Over the buoyancy foam on an underwater vehicle's deck goes a smooth cover that floods with water and feels about 50 N of drag. From the deck's top, its centreline and the vehicle's middle, in mm: side rails 554 apart hold it at height 14, with M6 screws at 400 forward and 380 aft into nuts bonded inside it, and the foam rises to 244. A scanner's round foot, 132 across, is lowered through it at 125 to port, 278 forward. A lifting frame stands up through it on the centreline, 50 forward, with a round guard 138 across whose top is at 195. At the bow, 438 forward, a camera sweeping a 148 circle looks out at 126 to starboard, height 119, and a 58 camera at 43 to port, height 35. The scanner sweeps above height 263; only what lies within 76 of its axis hangs lower. Twenty a year, for sun and sea.

The cover carries almost nothing, so it is one skin of ASA, which stands sunlight. At 20 a year it is vacuum-formed over a single raised tool and trimmed on the router. It is drawn 4 mm thick throughout, but the sheet stretches to nearly twice its area: a 6 mm sheet leaves about 3 mm on average, thicker on the crown and thinner down the sides, which is enough for 50 N.

Forming sets the shape. The sides, bow and stern lean 3 degrees so the skin leaves the tool, the shoulders have a 53 mm radius, and a raised hood blends in over the cameras. The crown stays below 259 mm.

One degree would be too little on a raised tool, which the cooling skin grips; the trade gives about 3. That takes 7 mm more off each side at height 200, where shoulders of 60 mm would come within 1 mm of the upper foam. Lower down the skin would cut up to 4 mm into the foam, so the foam's designer is asked to take 6 mm off each side of the block between heights 70 and 165, and 3 mm off its bow end. That costs 0.6 litres of foam, or about 0.5 kg of lift, which comes off the ballast.

Two round wells, 160 mm across, sink to heights 170 and 195. Holes of 142 mm in their floors leave 5 mm round the scanner's foot and 2 mm round the guard, which then lies flush.

Two openings at the bow are for the cameras. The larger has its upper starboard corner 193 off the centreline, which leaves 4 mm on the starboard side of the camera's sweep; at 188 it would leave only 1 mm, which a formed part can't be trusted to hold. The designer of the two liners behind the openings is asked to follow. The larger liner, glued to the hood, moves the same corner out 5 mm; as it tilts with the hood, it also becomes 7 mm shallower, to clear the foam, and its feet 3 mm shorter, to clear the deck. The smaller liner loses 4 mm at its front edge, to clear the hood. A 12 mm hole in the crown lets the air out; trapped air would upset the trim. The open lower edge stops 0.5 mm above the deck. The 8 mm screw holes leave 1 mm round each screw, so the nuts can be bonded where the rails' holes need them.

CAD program (build123d, mm):

```python
"""Fairing. X to port, y aft from the vehicle's middle, z up; the deck's top lies at z = 435."""

import functools
import math
from collections import namedtuple
from build123d import *

X, Y, Z = Vector(1, 0, 0), Vector(0, 1, 0), Vector(0, 0, 1)
SIDES = {"port": 1, "starboard": -1}


def R(radius):
    """Third entry of a corner: rounded."""
    return fillet, radius


Drilling = namedtuple("Drilling", "at along d depth tap pitch tap_depth head_d head_depth countersink", defaults=[0] * 6)


def plain(at, along, d, depth, countersink=0):
    return Drilling(Vector(at), Vector(along), d, depth, countersink=countersink)


PLATE = 20
FRAME_IN = 257
FRAME_OUT = FRAME_IN + PLATE
DECK_Z = 415
DECK_TOP = DECK_Z + PLATE
DECK_BOW, DECK_STERN = -438, 425
RAIL_LENGTH = 924
FAIRING_BOLT_Y = [-400, 380]
FAIRING_BOLT_Z = 449
BALANCE_Y = -50  # the lifting frame stands over the centre of mass
FLOAT_HALF, FLOAT_BOW, FLOAT_STERN = FRAME_OUT, -430, DECK_STERN
FLOAT_DRAFT, FLOAT_EDGE, FLOAT_BLEND, FLOAT_GAP = 3, 14, 10, 0.5  # the skin shrinks onto its raised tool, and needs 3 degrees to leave it
FLOAT_WALL = 4
CROWN_Y, CROWN_Z, CROWN_R, TAIL_Z = -70, 694, 500, 545
BROW_Y, BROW_Z, BOW_Z, SHOULDER_R = -310, 680, 622, 53
HOOD_Y, HOOD_Z, HOOD_RISE = DECK_BOW, 680, 8
HOOD_X, HOOD_TOP_X = (-244, 122), (-179, 100)
WELL_D, WELL_EDGE, WELL_RIM, WELL_HOLE_D = 160, 6, 10, 142
SCANNER_X, SCANNER_Y = 125, -278
WELLS = [(SCANNER_X, SCANNER_Y, 605), (0, BALANCE_Y, 630)]
LINER_R = 5
RECESS = [(-219, DECK_TOP), (-193, 650), (-28, 650), (-28, DECK_TOP)]  # passes the camera's sweep by 4 mm
NOTCH = [(8, DECK_TOP), (8, 540), (78, 540), (78, DECK_TOP)]
AIR_VENT_Y, AIR_VENT_D = -150, 12  # lets the air out from under the crown


def facing(at, z_dir, x_dir=None):
    return Plane(at, x_dir=x_dir, z_dir=z_dir).location


def outline(corners, plane=Plane.XY, inset=0):
    """A sketch through the corners, each rounded or chamfered as its third entry says."""
    with BuildSketch() as sketch:
        with BuildLine():
            Polyline(*(corner[:2] for corner in corners), close=True)
        make_face()
        for u, v, (treat, size) in (corner for corner in corners if len(corner) == 3):
            treat(sketch.vertices().sort_by_distance((u, v, 0))[0], size)
        if inset:
            offset(amount=-inset)
    face = sketch.face()
    return plane * (face if face.normal_at().Z > 0 else -face)


def rod(d, z0, z1, at=Location(), mode=Mode.ADD):
    with Locations(at * Pos(0, 0, (z0 + z1) / 2)):
        Cylinder(d / 2, abs(z1 - z0), mode=mode)


def bore(d, z0, z1, at=Location()):
    rod(d, z0, z1, at, Mode.SUBTRACT)


@functools.cache
def drill_body(d, depth, tap, pitch, tap_depth, head_d, head_depth, countersink):
    top = [(d / 2, 0)]
    if tap:
        top = [(tap / 2, 0), (tap / 2, tap_depth), (d / 2, tap_depth)]
    if head_d:
        top = [(head_d / 2, 0), (head_d / 2, head_depth), (d / 2, head_depth)]
    if countersink:
        top = [(countersink / 2, 0), (d / 2, (countersink - d) / 2)]
    return Solid.revolve(outline([(0, 0), *top, (d / 2, depth), (0, depth + 0.3 * d)], Plane.XZ), 360, Axis.Z)


def drill(holes):
    add([facing(hole.at, hole.along) * drill_body(*hole[2:]) for hole in holes], mode=Mode.SUBTRACT)


def lean(z):
    return (z - DECK_TOP) * math.tan(math.radians(FLOAT_DRAFT))


@functools.cache
def float_body(inset):
    """The float as one solid: hull, camera hood and two wells. With an inset, the room inside the fairing."""
    low, top = DECK_TOP - 2 * FLOAT_EDGE, CROWN_Z + 2 * FLOAT_EDGE
    hull_side = [(FLOAT_BOW + lean(low), low), (FLOAT_STERN - lean(low), low), (FLOAT_STERN - lean(TAIL_Z), TAIL_Z), (CROWN_Y, CROWN_Z, R(CROWN_R)), (FLOAT_BOW + lean(HOOD_Z), HOOD_Z + 2)]
    hull_front = [(lean(low) - FLOAT_HALF, low), (FLOAT_HALF - lean(low), low), (FLOAT_HALF - lean(top), top), (lean(top) - FLOAT_HALF, top)]
    with BuildPart() as hull:
        extrude(outline(hull_side, Plane.YZ, FLOAT_EDGE), FLOAT_HALF, both=True)
        extrude(outline(hull_front, Plane.XZ, FLOAT_EDGE), RAIL_LENGTH / 2, both=True, mode=Mode.INTERSECT)
        fillet([e for e in hull.edges() if abs(e.center().X) > FLOAT_HALF / 2 and e.bounding_box().min.Z > DECK_TOP], SHOULDER_R - FLOAT_EDGE)
        split(bisect_by=Plane((0, FLOAT_BOW, BOW_Z), z_dir=(0, BROW_Z - BOW_Z, FLOAT_BOW - BROW_Y)).offset(FLOAT_EDGE))
        offset(amount=FLOAT_EDGE - inset)
    (left, right), ridge = HOOD_X, HOOD_Z + HOOD_RISE + 2
    hood_side = [(HOOD_Y + lean(low), low), (CROWN_Y, low), (CROWN_Y, HOOD_Z + HOOD_RISE), (HOOD_Y + lean(HOOD_Z), HOOD_Z)]
    hood_front = [(left + lean(low), low), (right - lean(low), low), (right - lean(BOW_Z), BOW_Z), (HOOD_TOP_X[1], ridge), (HOOD_TOP_X[0], ridge), (left + lean(BOW_Z), BOW_Z)]
    with BuildPart() as hood:
        extrude(outline(hood_side, Plane.YZ, FLOAT_EDGE), FLOAT_HALF, both=True)
        extrude(outline(hood_front, Plane.XZ, FLOAT_EDGE), RAIL_LENGTH / 2, both=True, mode=Mode.INTERSECT)
        offset(amount=FLOAT_EDGE - inset)
    with BuildPart() as body:
        add(hull.part)
        add(hood.part)
        fillet(body.edges(Select.NEW), FLOAT_BLEND + inset)
        r = WELL_D / 2 + inset
        for x, y, floor in WELLS:
            well = outline([(0, floor - inset), (r - 2, floor - inset, R(WELL_EDGE + inset)), (r + 1, top), (0, top)], Plane((x, y, 0), x_dir=X, z_dir=-Y))
            revolve(well, Axis((x, y, 0), Z), mode=Mode.SUBTRACT)
            fillet(body.edges(Select.NEW), WELL_RIM - inset)
        split(bisect_by=Plane.XY.offset(DECK_TOP - inset))
    return body.part


def bow_opening(corners):
    a, b, c, d = corners
    return outline([(a[0], a[1] - PLATE, R(LINER_R)), a, (*b, R(LINER_R)), (*c, R(LINER_R)), (d[0], d[1] - PLATE, R(LINER_R))], Plane.XZ.offset(-HOOD_Y))


FAIRING_HOLES = [plain((s * FLOAT_HALF, y, FAIRING_BOLT_Z), -s * X, 8, 2 * FLOAT_WALL) for s in SIDES.values() for y in FAIRING_BOLT_Y]

with BuildPart() as fairing:
    add(float_body(0))
    add(float_body(FLOAT_WALL), mode=Mode.SUBTRACT)
    split(bisect_by=Plane.XY.offset(DECK_TOP + FLOAT_GAP))
    for corners in (RECESS, NOTCH):
        extrude(bow_opening(corners), PLATE, both=True, mode=Mode.SUBTRACT)
    for x, y, floor in WELLS:
        bore(WELL_HOLE_D, floor - 2 * FLOAT_WALL, floor + FLOAT_WALL, Pos(x, y))
    bore(AIR_VENT_D, CROWN_Z - 2 * PLATE, CROWN_Z, Pos(0, AIR_VENT_Y))
    drill(FAIRING_HOLES)

result = fairing.part
```
